The worktop round a vacuum chamber comes in three sections; this is the corner one, beside the hoist. It carries tools, and gets wiped with alcohol. Positions are x, y in mm from the chamber's axis; heights are from the floor.

- Outer edges: x -450 and y -388.
- Adjoining sections: one has its edge at x 0.75. The other has one along y -335.5, left of x -407, and one from (-273, -205) toward the axis. Their tops are at 1,115.
- Hoist guide: a square-cornered block, x -405 to -275, y -335 to -207, rising through the worktop.
- Baseplate: 522 across, underside at 1,116, already fitted. Its pillars reach 241 from the axis.
- Supports, 16 mm across and 12 mm high, tops at 1,067: a post tapped M5 at (-225, -365); a plain spacer at (-429, -362), with an M5 thread under it; a plain pad at (-45, -368.5).
- Frame under the inner part: a bearer along y -205, 40 mm wide, top at 1,055.

30 a year.

Supports at 1,067 mm and neighbours at 1,115 mm call for a board 48 mm thick. Plywood gives that without a frame beneath, and a router cuts the whole outline. Laminate on top stands the alcohol.

The baseplate is already in place, so the section slides in level from its outer side, 1 mm under the plate. Its round cut-out has a radius of 250 mm: 9 mm clear of the pillars, and hidden under 11 mm of baseplate.

Seams are about 1.5 mm, and the hoist guide gets 2 mm. The inside corner there keeps the cutter's radius of 6.5 mm, which the guide's square corner just clears; at 7 mm they would touch.

Two 5.5 mm holes take the screws. Counterbores 14 mm wide and 25 mm deep sink the heads and leave 23 mm of wood, so that M5 x 40 screws reach 5 mm past the post and the spacer. The inner part gets a support of its own. The three outer supports stand within 7 mm of one line, and the board's own weight acts over 50 mm inside it, so on these alone only the two screws would keep it level. If their heads sank 0.1 mm into the wood, the inner corner, 205 mm from the supports' rims, would drop by about 2.5 mm. So a second pad, 16 mm across and 12 mm high, is glued underneath at (-200, -205): this stands on the bearer, and passes the post by 9 mm as the section slides in along y. With that pad, the section suits tools, not heavy loads.

CAD program (build123d, mm):

```python
"""Corner worktop. Here the chamber's axis is at x 0, y -131, and z 0 is the underside, 1,067 above the floor."""

from build123d import *

X = Vector(1, 0, 0)
Z = Vector(0, 0, 1)
BOTH = (-1, 1)
TOP_T = 48
TOP_X = 450
TOP_Y0 = -519
TOP_Y1 = 257
SEAM = 1.5
TOP_OPENING = 500
TOP_BORE_D = 14
TOP_BORE = 25
WELL_GAP = 2
WELL_R = 6.5
TOP_SCREW_X, TOP_SCREW_Y, DESK_BEARER_Y, LEDGE_X = 225, -496, 234, 429
TOP_SCREWS = [(i * TOP_SCREW_X, y) for i in BOTH for y in (TOP_SCREW_Y, DESK_BEARER_Y)]
CORNER_SCREWS = [(-LEDGE_X, -493), (-LEDGE_X, -443)]
JAR = Vector(0, (TOP_Y0 + TOP_Y1) / 2, 0)
COLUMN = Vector(-341, -402, 0)
GUIDE_X = (-64, 66)
GUIDE_HALF = 64
PAD_D, PAD_H, PAD_AT = 16, 12, (-200, -336)  # stands on the bearer, and keeps the inner part from tipping
ADD = Mode.ADD
CUT = Mode.SUBTRACT
ON_BASE = (Align.CENTER, Align.CENTER, Align.MIN)
ORIGIN = [(0, 0, 0)]
CLEAR = {3: 3.4, 4: 4.5, 5: 5.5, 6: 6.6, 8: 9, 10: 11, 12: 13}


def aim(at, way=Z, x=None):
    """A place whose z points along way; on an upright face its y points up."""
    way = Vector(way).normalized()
    if x is None:
        x = X if abs(way.Z) > 0.999 else Z.cross(way)
    return Plane(origin=at, x_dir=x, z_dir=way).location


def rod(d, length, places=ORIGIN, way=Z, mode=ADD):
    with Locations(*[aim(p, way) for p in places]):
        Cylinder(d / 2, length, align=ON_BASE, mode=mode)


def drill(d, depth, places=ORIGIN, way=Z):
    rod(d, depth, places, way, CUT)


def worktop(points, inside=()):
    """A section of the worktop, with the openings for the baseplate and the hoist, and its sunk screws; inside corners keep the cutter's radius."""
    with BuildSketch() as plan:
        Polygon(*points, align=None)
        for corner in inside:
            fillet(plan.vertices().sort_by_distance(corner)[0], WELL_R)
    extrude(plan.sketch, TOP_T, dir=Z)
    drill(TOP_OPENING, TOP_T, [JAR])
    drill(CLEAR[5], TOP_T, TOP_SCREWS + CORNER_SCREWS)
    drill(TOP_BORE_D, TOP_BORE, [(x, y, TOP_T) for x, y in TOP_SCREWS + CORNER_SCREWS], -Z)


WELL_X = (COLUMN.X + GUIDE_X[0] - WELL_GAP, COLUMN.X + GUIDE_X[1] + WELL_GAP)
WELL_Y = (COLUMN.Y - GUIDE_HALF - WELL_GAP, COLUMN.Y + GUIDE_HALF + WELL_GAP)

with BuildPart() as part:
    worktop([(-TOP_X, TOP_Y0), (-SEAM / 2, TOP_Y0), (-SEAM / 2, JAR.Y - 2), (WELL_X[1], WELL_Y[1] - 2), (WELL_X[1], WELL_Y[0]), (-TOP_X, WELL_Y[0])],
            [(WELL_X[1], WELL_Y[0])])
    rod(PAD_D, PAD_H, [PAD_AT], -Z)  # glued on; drawn in one with the board

result = part.part
```
